- Covers the lower front of a benchtop laboratory machine and carries two air valves and a gas port.
- Datum: cabinet centre line, cabinet front face, bench top.
- A fascia overlaps its top from outside. The fascia's inside is flat, 24 mm forward of the face, with side walls at ±319 mm. From 50 mm left of centre to the left end it bulges to a 412 mm radius, centred 235 mm left and 343 mm behind the face.
- The fascia's lower edge is 176 mm above the bench on the flat, and lower under the bulge.
- A flat sill, stitch-welded inside the foot, closes it 18.5 mm above the bench. Four screws up through the sill hold the panel to the cabinet.
- Valves at 42 and 84 mm right, 137 mm up; port at 63 mm right, 114 mm up. All have M10 noses. The valves' noses are 6.5 mm long and take 5 mm nuts.
- Wiped with mild detergent; 300 a year.

The panel has to follow the fascia closely, stay clean and hold three fittings. I make it from 1.5 mm stainless sheet, which needs no paint where hands and wet cloths reach. With the valves' 6.5 mm noses, that thickness leaves exactly 5 mm for the nut.

It is laser-cut, rolled and folded, so 300 a year need no press tool. The bow has a 410 mm outside radius and the flat stands 22 mm forward, which leaves 2 mm to the fascia along most of the front and about 0.8 mm at the crease. A crease about 48 mm left of centre joins the two. The ends fold back to the cabinet's face at ±318.5 mm, 0.5 mm inside the fascia's walls; these returns also stiffen the sheet.

The panel runs from 18.5 to 179 mm above the bench, so its top edge hides 3 mm behind the fascia on the flat. The three holes are 10.3 mm, for M10.

The model, in FreeCAD:

```python
"""Lower panel."""

import FreeCAD as App
import Part
from FreeCAD import Vector
from math import cos, radians, sin, tan

WIDTH = 644
SKIRT = 18.5
SHEET = 1.5
SIDE = WIDTH / 2
BOW_X, BOW_Y, BOW_R, BOW_ARC, LOWER_Y, LOWER_TOP = -235, 343, 410, (-8.5, 25), -22, 179
FASCIA_WALL = 3
KNOBS = (42, 84)
KNOB_Z = 137
BACKFILL = (63, 114)
AFT = Vector(0, 1, 0)


def fillet_polyline(points, radii):
    """Edges of an open polyline with its inner corners rounded."""
    edges, start = [], points[0]
    for before, corner, after, radius in zip(points, points[1:], points[2:], radii):
        back, ahead = (before - corner).normalize(), (after - corner).normalize()
        half = back.getAngle(ahead) / 2
        first = corner + back * (radius / tan(half))
        middle = corner + (back + ahead).normalize() * (radius / sin(half) - radius)
        last = corner + ahead * (radius / tan(half))
        edges.append(Part.LineSegment(start, first).toShape())
        edges.append(Part.Arc(first, middle, last).toShape())
        start = last
    edges.append(Part.LineSegment(start, points[-1]).toShape())
    return edges


def bow_outline(inset=0):
    """Corners and radii of the lower panel in plan: a return, the bow, a crease, the flat and a return."""
    edge, radius, (start, end) = SIDE - FASCIA_WALL - 0.5 - inset, BOW_R - inset, map(radians, BOW_ARC)
    middle, reach = (start + end) / 2, radius / cos((end - start) / 2)
    x, y, flat = BOW_X + reach * sin(middle), BOW_Y - reach * cos(middle), LOWER_Y + inset
    corners = [(-edge, 0), (-edge, y - (x + edge) * tan(start)), (x, y), (x + (flat - y) / tan(end), flat), (edge, flat), (edge, 0)]
    return [Vector(px, py, SKIRT) for px, py in corners], [2 * SHEET + 3 - inset, radius, SHEET + inset, 2 * SHEET + 3 - inset]


outer, outer_radii = bow_outline()
inner, inner_radii = bow_outline(SHEET)
edges = fillet_polyline(outer, outer_radii) + fillet_polyline(inner, inner_radii)
edges += [Part.LineSegment(outer[i], inner[i]).toShape() for i in (0, -1)]
profile = Part.Face(Part.Wire(Part.sortEdges(edges)[0]))
panel = profile.extrude(Vector(0, 0, LOWER_TOP - SKIRT))

points = [Vector(x, LOWER_Y, KNOB_Z) for x in KNOBS] + [Vector(BACKFILL[0], LOWER_Y, BACKFILL[1])]
panel = panel.cut([Part.makeCylinder(10.3 / 2, SHEET, point, AFT) for point in points])

result = panel
Part.show(result)
```
